Two leads, 10 and 7 mm thick, cross a robot's wrist joint to the motor on its hand. They last longest if the joint only twists them, so a clamp must hold them on the joint's axis and turn with the hand.

Datum is where the hand's axis (x, toward the tool) crosses the joint's axis (z). The bought clamp is 20 mm long, 44 wide and 22 high, with one M6 screw through its middle. That middle belongs at z 112, with the leads running along z and the width along x. Fix the bracket to the hand's rear face at x 95, which has M6 threads at z 71, y 8 and 28. Behind that face the motor fills 50 mm each way from the hand's axis. Allow 50 N from the leads in any direction. Quantity: 200 a year.

The clamp's base and the hand's face stand square to each other, so one bend joins them. I cut the blank by laser from 3 mm S235, bend it once and zinc plate it.

The clamp is 22 mm high, so the leg's face lies 11 mm beside the axis and the leads land on it. The foot, 30 mm wide, takes two M6 screws in 6.6 mm holes.

From the foot the leg runs back past the motor, 6 mm clear of its side, and slants outward to the clamp. It stays about 30 mm wide as far as the clamp, where it is 24 mm wide and reaches to the clamp's far edge.

A 50 N push square to the leg acts 94 mm from the foot. Across a screw hole 23.4 mm of the foot's width is left: 4,700 N mm on 23.4 x 3² / 6 = 35 mm³ is about 134 MPa, under 60% of the steel's yield.

The part in CadQuery (millimetres):

```python
"""Lead bracket."""

import cadquery as cq

CLEAR = {3: 3.4, 5: 5.5, 6: 6.6, 8: 9, 10: 11, 12: 13.5, 16: 17.5, 20: 22}
HAND_FROM = 95
BRACKET_T = 3
TWIN_CLAMP = (20, 44, 22)
LEAD_CLAMP_Z, LEAD_FOOT, LEAD_SCREWS = 112, (40, 56, 86), [(8, 71), (28, 71)]  # the bracket holds the motor's leads on the wrist joint's axis: the clamp's middle in z, the foot's end in y and edges in z, and its screws

LEAD_LEG = -TWIN_CLAMP[2] / 2  # the face that the clamp lies on, in the hand's y


def lead_leg(end):
    """The corners of the lead bracket's leg in the hand's x and z, from its end at the bend."""
    (_, low, high), tip, half = LEAD_FOOT, -TWIN_CLAMP[1] / 2, TWIN_CLAMP[0] / 2 + 2
    return [(end, low), (end, high), (HAND_FROM - 22, high), (32, LEAD_CLAMP_Z + half), (tip, LEAD_CLAMP_Z + half), (tip, LEAD_CLAMP_Z - half), (16, LEAD_CLAMP_Z - half), (HAND_FROM - 34, low)]


t, (end, low, high) = BRACKET_T, LEAD_FOOT
back, start = LEAD_LEG - t, HAND_FROM - 4 * t

foot = (
    cq.Workplane("XY", origin=(0, 0, low))
    .moveTo(start, back)
    .lineTo(HAND_FROM - 2 * t, back)
    .tangentArcPoint((HAND_FROM, back + 2 * t), relative=False)
    .lineTo(HAND_FROM, end)
    .lineTo(HAND_FROM - t, end)
    .lineTo(HAND_FROM - t, LEAD_LEG + t)
    .tangentArcPoint((HAND_FROM - 2 * t, LEAD_LEG), relative=False)
    .lineTo(start, LEAD_LEG)
    .close()
    .extrude(high - low)
)

leg = (
    cq.Workplane("XZ", origin=(0, LEAD_LEG, 0))
    .polyline(lead_leg(start))
    .close()
    .extrude(t)
    .edges("|Y and <X")
    .fillet(4)
    .edges("|Y")
    .filter(lambda e: 10 < e.Center().x < HAND_FROM - 30)
    .fillet(10)
    .edges("|Y")
    .filter(lambda e: abs(e.Center().x - (HAND_FROM - 22)) < 0.1)
    .fillet(6)
)

clamp_hole = cq.Workplane("XZ", origin=(0, LEAD_LEG, LEAD_CLAMP_Z)).circle(CLEAR[6] / 2).extrude(t)
screw_holes = cq.Workplane("YZ", origin=(HAND_FROM - t, 0, 0)).pushPoints(LEAD_SCREWS).circle(CLEAR[6] / 2).extrude(t)

result = foot.union(leg).cut(clamp_hole).cut(screw_holes)
```
